In a ball launcher, a pin pushed to and fro by a link runs in a straight guide. The guide's direction decides how far the machine swings. This part is that guide, and it can be turned through 88°. Heights are from the base's top, positions from the part's own axis.

- Pin: steel, Ø4, reaching down to z 18. It moves up to 11.1 mm from the axis and pushes sideways with up to 72 N, if the machine is held still at its narrowest setting.
- At the zero setting the guide points 5.8° left of the shot.
- A 38-tooth wheel, module 1, 20°, turns it. That wheel's axis lies 47 mm away at 12° left of the shot, its teeth are from z 13 to 19, and at zero one tooth points along the shot.
- Base: a Ø8.2 socket, and a ring Ø40 to 43, both topped at z 12.9.
- Deck above: underside at z 23.5, with a Ø29.6 hole for the pin.
- The part must not rock under the pin. No grease; 3,000 a year.

The pin pushes well above the socket, so a short stub alone would let the disc rock. The disc therefore also bears far out. Its web runs on the base's ring, and a raised ring of its own, Ø40 to 44, ends 0.3 mm under the deck.

It has 56 teeth, from 2 × 47 − 38, and is moulded in PA6. The tooth position is set against the groove, so that the groove lies in line with the link at zero.

The groove is 4.12 wide at its floor for the Ø4 pin, and 37 long, which leaves at least 5 mm spare at each end. Its walls are 2.2 mm thick at the root. With 72 N acting 5 mm up and spread over 10 mm of wall, they see 72 × 5.1 / 8.4 = 44 MPa. That is close to what moist PA6 bears, so this case needs a test. The walls run out into the raised ring, which stiffens both.

The web is 2.5 mm, and the Ø8 stub is cored Ø4 to avoid a thick section.

The model, in build123d:

```python
"""Slot disc."""

import functools
import math
from build123d import *

CUT = Mode.SUBTRACT


def polar(radius, angle, about=(0, 0)):
    return about[0] + radius * math.cos(math.radians(angle)), about[1] + radius * math.sin(math.radians(angle))


def bearing(a, b):
    """The direction from a to b, in degrees."""
    return math.degrees(math.atan2(b[1] - a[1], b[0] - a[0]))


BASE_WALL = 2.5
Z_BASE = 95
Z_DECK = 121
STIR_STAGE = (1, 24, 48)
SWING_STAGE = (1, 14, 42)
SELECTOR_STAGE = (1, 38, 56)
SHIFT, BACKLASH = 0.3, 0.16  # profile shift of the small pinions; backlash in modules


def centres(stage):
    return stage[0] * (stage[1] + stage[2]) / 2


STIRRER = (-61, 0)
CRANK = polar(centres(STIR_STAGE), 130, STIRRER)
SWING_CRANK = polar(centres(SWING_STAGE), 10, CRANK)
SLOT_DISC, GROOVE_LONG = (18, 40), 37
LEVER = polar(centres(SELECTOR_STAGE), 12, SLOT_DISC)
LINK_PIN = 4
LINK_WAY = bearing(SWING_CRANK, SLOT_DISC)
SELECTOR_LEVEL = (13, 19)
SELECTOR_WEB = 2.5
SELECTOR_STUB = 8
STEADY_D = 43  # rings under and on the slot disc keep it from rocking


def inset(box, by):
    return box[0] + by, box[1] - by, box[2] + by, box[3] - by


def centred(wide, high, at=(0, 0)):
    return at[0] - wide / 2, at[0] + wide / 2, at[1] - high / 2, at[1] + high / 2


def plan(box, z, r=0.0, on=Plane.XY):
    with BuildSketch(on.offset(z)) as sketch:
        with Locations(((box[0] + box[1]) / 2, (box[2] + box[3]) / 2)):
            if r > 0:
                RectangleRounded(box[1] - box[0], box[3] - box[2], r)
            else:
                Rectangle(box[1] - box[0], box[3] - box[2])
    return sketch.sketch


def shape(points, z=0.0, on=Plane.XY, r=0.0):
    with BuildSketch(on.offset(z)) as sketch:
        with BuildLine():
            Polyline(*points, close=True)
        make_face()
        if r:
            fillet(sketch.vertices(), r)
    return sketch.sketch


def block(box, z0, z1, r=0.0, draft=1.0, mode=Mode.ADD, on=Plane.XY):
    """A drafted extrusion: it has the size of box at z0 and narrows toward z1."""
    less = abs(z1 - z0) * math.tan(math.radians(draft))
    if draft:
        loft([plan(box, z0, r, on), plan(inset(box, less), z1, max(r - less, r / 4), on)], ruled=True, mode=mode)
    else:
        extrude(plan(box, z0, r, on), abs(z1 - z0), dir=on.z_dir * math.copysign(1, z1 - z0), mode=mode)


def pegs(places, d, z0, z1, draft=0.6, mode=Mode.ADD, on=Plane.XY):
    """Drafted bosses, or cored holes: d across at z0, narrowing toward z1."""
    radii = d / 2, d / 2 - abs(z1 - z0) * math.tan(math.radians(draft))
    with Locations(*[on.location * Pos(x, y, (z0 + z1) / 2) for x, y in places]):
        if draft:
            Cone(*radii[:: 1 if z1 > z0 else -1], abs(z1 - z0), mode=mode)
        else:
            Cylinder(d / 2, abs(z1 - z0), mode=mode)


def holes(places, d, z0, z1, draft=0.0, on=Plane.XY):
    pegs(places, d, z0, z1, draft, CUT, on)


AXIS = [(0, 0)]


def spun(profile, mode=Mode.ADD, arc=360):
    """A revolve of (radius, z) points about the z axis."""
    revolve(shape(profile, on=Plane.XZ), Axis.Z, arc, mode=mode)


def teeth(stage, wheel, z, phase=0.0):
    """Involute outline of a stage's pinion or wheel, 20 degrees, with a tooth at the angle phase."""
    module, count = stage[0], stage[2 if wheel else 1]
    shift = (-SHIFT if wheel else SHIFT) * (stage[1] < 17)
    pitch, pressure = module * count / 2, math.radians(20)
    base, tip, root = pitch * math.cos(pressure), pitch + module * (1 + shift), pitch - module * (1.25 - shift)

    def half(radius):
        angle = math.acos(min(base / radius, 1))
        thick = module * (math.pi / 2 + 2 * shift * math.tan(pressure) - BACKLASH / 2)
        return math.degrees(thick / pitch / 2 + math.tan(pressure) - pressure - math.tan(angle) + angle)

    start = max(base, root)
    radii, edges = (start, 0.58 * start + 0.42 * tip, tip), []
    for k in range(count):
        at = phase + 360 * k / count
        up, down = ([polar(r, at + side * half(r)) for r in radii] for side in (-1, 1))
        gap = polar(root, at + half(start)), polar(root, at + 360 / count - half(start))
        edges += [Edge.make_three_point_arc(*up), Edge.make_line(up[2], down[2]), Edge.make_three_point_arc(*down), Edge.make_line(*gap)]
        if start > root:
            edges += [Edge.make_line(down[0], gap[0]), Edge.make_line(polar(root, at - half(start)), up[0])]
    return Pos(0, 0, z) * Face(Wire(edges))


def gear(stage, wheel, level, phase=0.0):
    extrude(teeth(stage, wheel, level[0], phase), level[1] - level[0], dir=(0, 0, 1))


def meshing(angle, count, other, way):
    """The angle of a tooth of the gear that lies toward way from one with a tooth at angle."""
    return way + 180 + 180 / other - (angle - way) * count / other


def selector_wheel(wheel, phase):
    low, high = SELECTOR_LEVEL
    gear(SELECTOR_STAGE, wheel, SELECTOR_LEVEL, phase)
    holes(AXIS, SELECTOR_STAGE[2 if wheel else 1] - 7, high, low + SELECTOR_WEB, 2)
    spun([(0, 2), (SELECTOR_STUB / 2 - 0.5, 2), (SELECTOR_STUB / 2 - 0.08, 2.5), (SELECTOR_STUB / 2 + 0.02, low), (0, low)])


@functools.cache
def make_slot_disc():
    """Its groove runs along x."""
    floor, top = SELECTOR_LEVEL[0] + SELECTOR_WEB, Z_DECK - BASE_WALL - Z_BASE - 0.3
    with BuildPart() as disc:
        selector_wheel(True, meshing(0, SELECTOR_STAGE[1], SELECTOR_STAGE[2], bearing(LEVER, SLOT_DISC)) - LINK_WAY)
        spun([(STEADY_D / 2 - 1.4, floor), (STEADY_D / 2 + 0.6, floor), (STEADY_D / 2 + 0.5, top), (STEADY_D / 2 - 1.3, top)])
        block(centred(GROOVE_LONG + 5, LINK_PIN + 4.6), floor, top, 2, 0.6)
        block(centred(GROOVE_LONG, LINK_PIN + 0.12), floor, top, 1, -0.5, CUT)
        holes(AXIS, 4, 2, SELECTOR_LEVEL[0], 0.6)
    return disc.part


result = make_slot_disc()
```
